We need 140,000 bobbins a year for small pilot solenoids. Each carries the winding and is also the pressure tube, at 7 bar, in which the plunger moves.

Datum: coil axis, front face of the pole plate, z rearward. The plate is 1.5 thick with an 8.0 hole. In front of it the valve has a pocket 4.2 deep, 10.3 across for the first 1.9 and 8.2 beyond; an O-ring 7.5 x 1.5 seals round the tube between z −1.9 and 0. Behind, an iron yoke lies from z 15.5 to 17, with legs 17 apart and 3.6 holes at (±3.6, 4) for the two terminals.

Inside run a 5.8 plunger, which moves 0.3, and a fixed 5.9 core with an O-ring at z 13 (1 mm cord on a 4.5 root). The winding is 3,450 turns of wire, about 0.1 over its enamel. Its ends are soldered to 1 mm pins, 6.5 long, that pass through a board at z 19.2 to 20.2.

The tube must insulate, hold pressure and survive soldering, so I mould it in PBT-GF30 over its two pins.

The bore is 6.0 at z 7 and opens to 6.18 at both ends. Cored from both sides, it releases from the mould and still guides the 5.8 plunger. Outside it is 7.8, to pass the plate's 8.0 hole. The wall is about 0.9, and 7 bar stresses it to only 0.7 x 3 / 0.9 = 2.3 MPa. A nose of 2.8 reaches through the O-ring, with a chamfer to enter it. The rear mouth has one too: the core's O-ring is 6.5 across, and a sharp edge of 6.18, 0.16 too small all round, could cut it. So the mouth is 6.7 at z 15.5 and narrows to the bore over 0.8, behind the O-ring's place.

The turns need about 3,450 x 0.01 = 34.5 mm². Flanges of 14, 1 mm thick and 12 apart, give 37.

Two posts of 3.2 rise 2 mm from the rear flange, so the pins pass the iron yoke insulated and come out 0.5 above it. A 0.8 slot beside each pin lets the wire's end rise through flange and post without crossing the yoke's edge.

The model, in OpenSCAD:

```openscad
// Bobbin.

$fn = 96;
eps = 0.01;

IRON_T = 1.5;
TUBE_ID = 6;
TUBE_OD = 7.8;
NOSE_L = 2.8;
COIL_D = 13.6;
COIL_L = 12;
FLANGE_T = 1;
YOKE_Z = IRON_T + COIL_L + 2 * FLANGE_T;
TUBE_WAIST = 7;
ENTRY_D = 6.7;  // passes the core's O-ring, 6.5 across
ENTRY_L = 0.8;
POSTS = [[-3.6, 4], [3.6, 4]];
POST_D = 3.2;
POST_Z = YOKE_Z + 2;
PIN_D = 1;
LEAD_X = 2.3;
LEAD_SLOT = 0.8;

PIN_Z = YOKE_Z - FLANGE_T / 2;

a = IRON_T + FLANGE_T;
b = YOKE_Z - FLANGE_T;
rim = COIL_D + 0.4;
mouth = TUBE_ID + 0.18;

// A profile of [diameter, height] revolved about the z axis.
module turned(profile) {
    rotate_extrude()
        polygon([for (p = profile) [p[0] / 2, p[1]]]);
}

// A round boss, narrowing by the draft angle.
module post(d, length, angle) {
    translate([0, 0, -eps])
        cylinder(h = length + eps, d1 = d, d2 = d - 2 * length * tan(angle));
}

difference() {
    union() {
        turned([
            [TUBE_ID, TUBE_WAIST], [mouth, -NOSE_L],
            [TUBE_OD - 0.6, -NOSE_L], [TUBE_OD, 0.8 - NOSE_L],
            [TUBE_OD, IRON_T], [rim, IRON_T], [rim, a], [TUBE_OD, a],
            [TUBE_OD, b], [rim, b], [rim, YOKE_Z],
            [ENTRY_D, YOKE_Z], [mouth, YOKE_Z - ENTRY_L]
        ]);
        for (p = POSTS)
            translate([p[0], p[1], YOKE_Z])
                post(POST_D, POST_Z - YOKE_Z, 1);
    }
    for (p = POSTS) {
        translate([p[0], p[1], PIN_Z])
            cylinder(h = POST_Z - PIN_Z + eps, d = PIN_D);
        translate([sign(p[0]) * LEAD_X - LEAD_SLOT / 2, p[1] - 0.6, b - eps])
            cube([LEAD_SLOT, rim - p[1] + 0.6, POST_Z - b + 2 * eps]);
    }
}
```
